We need the large gear of a robot's turntable drive, 300 a year. Zero is the underside of the bearing's inner ring, from which the gear hangs.

- The ring has a 115 mm bore and M8 threads, 28 mm deep, on a 139 mm circle. Six of them, evenly spaced, are free for the gear.
- The pinion has 20 teeth of module 1.5 and 20 degrees, 16 mm wide, from 1 to 17 mm below zero. Its centre is 99.25 mm from the turntable's.
- The ratio must be 5.6:1, with rated torque 60 N m and peak 150 N m at the gear.
- A drive plate lies 19 mm below zero.
- A fixed camera, within a 70 mm circle, stands up through the middle.

The gear is lowered into mesh during assembly. It runs slowly inside a guard.

The ratio gives 5.6 x 20 = 112 teeth, 168 mm at the pitch circle. At 150 N m a tooth takes 150 / 0.084 = 1.8 kN. Over 16 mm of width that is about 165 MPa at the root, well within 42CrMo4.

The blank is turned from thick-walled tube, because the 96 mm bore for the camera would otherwise become chips, and is then hobbed. A spigot of 114.95 mm, 4 mm high, centres the gear in the bearing's bore. A 160 mm land, 1 mm high, seats on the ring and sets the teeth level with the pinion.

Six M8 heads sink 9 mm into counterbores, so nothing touches the drive plate 2 mm below. Some 5.6 mm of rim remain outside them under the teeth. A 1 mm chamfer on the lower tooth ends leads the gear into mesh.

The part in CadQuery (millimetres):

```python
"""Ring gear. Here z = 0 is the lower end of the teeth; the underside of the bearing's inner ring, the brief's zero, is at z = 17."""

import math
import cadquery as cq

PLAY = 0.05
CARRIAGE_Z = 263
SLEW_BORE = 115
SLEW_W = 28
SLEW_INNER_PCD = 139
SLEW_Z = CARRIAGE_Z - SLEW_W
MODULE = 1.5
GEAR_TEETH = 112
GEAR_Z = 218
GEAR_W = 16
BACKLASH = 0.1
GEAR_BORE = 96
TOOTH_CHAMFER = 1
CLEAR = {3: 3.4, 4: 4.5, 5: 5.5, 6: 6.6, 8: 9, 10: 11}
HEAD = {3: 5.5, 4: 7, 5: 8.5, 6: 10, 8: 13, 10: 16}


def polar(radius, angle):
    return radius * math.cos(math.radians(angle)), radius * math.sin(math.radians(angle))


def gear_outline(teeth):
    """Involute teeth of 20 degrees; one tooth points along x."""
    pitch = MODULE * teeth / 2
    base, root, tip = pitch * math.cos(math.radians(20)), pitch - 1.25 * MODULE, pitch + MODULE
    roll = lambda r: math.degrees(math.tan(math.acos(base / r)) - math.acos(base / r))
    half = lambda r: 90 / teeth - math.degrees(BACKLASH / 2 / pitch) + roll(pitch) - roll(r)
    sketch = cq.Workplane("XY").moveTo(*polar(root, -half(root)))
    for k in range(teeth):
        middle = 360 * k / teeth
        sketch = (
            sketch
            .threePointArc(polar(pitch, middle - half(pitch)), polar(tip, middle - half(tip)))
            .lineTo(*polar(tip, middle + half(tip)))
            .threePointArc(polar(pitch, middle + half(pitch)), polar(root, middle + half(root)))
            .lineTo(*polar(root, middle + 360 / teeth - half(root)))
        )
    return sketch.close()


def tooth_chamfer(teeth):
    """The cutter for the lead-in of a gear that is lowered into its mesh."""
    tip = MODULE * (teeth + 2) / 2
    return (
        cq.Workplane("XZ")
        .polyline([(tip - TOOTH_CHAMFER, 0), (tip + 1, TOOTH_CHAMFER + 1), (tip + 1, 0)])
        .close()
        .revolve(360, (0, 0, 0), (0, 1, 0))
    )


face = SLEW_Z - GEAR_Z
gear = gear_outline(GEAR_TEETH).extrude(GEAR_W).cut(tooth_chamfer(GEAR_TEETH))

seat = cq.Workplane("XY", origin=(0, 0, GEAR_W)).circle(160 / 2).extrude(face - GEAR_W)
spigot = (
    cq.Workplane("XY", origin=(0, 0, GEAR_W))
    .circle((SLEW_BORE - PLAY) / 2)
    .extrude(face + 4 - GEAR_W)
    .faces(">Z").edges().chamfer(0.8)
)

result = (
    gear.union(seat.union(spigot))
    .faces(">Z").workplane(origin=(0, 0, 0))
    .hole(GEAR_BORE)
    .faces("<Z").workplane(origin=(0, 0, 0))
    .polarArray(SLEW_INNER_PCD / 2, 30, 360, 6)
    .cboreHole(CLEAR[8], HEAD[8] + 1, 9)
)
```
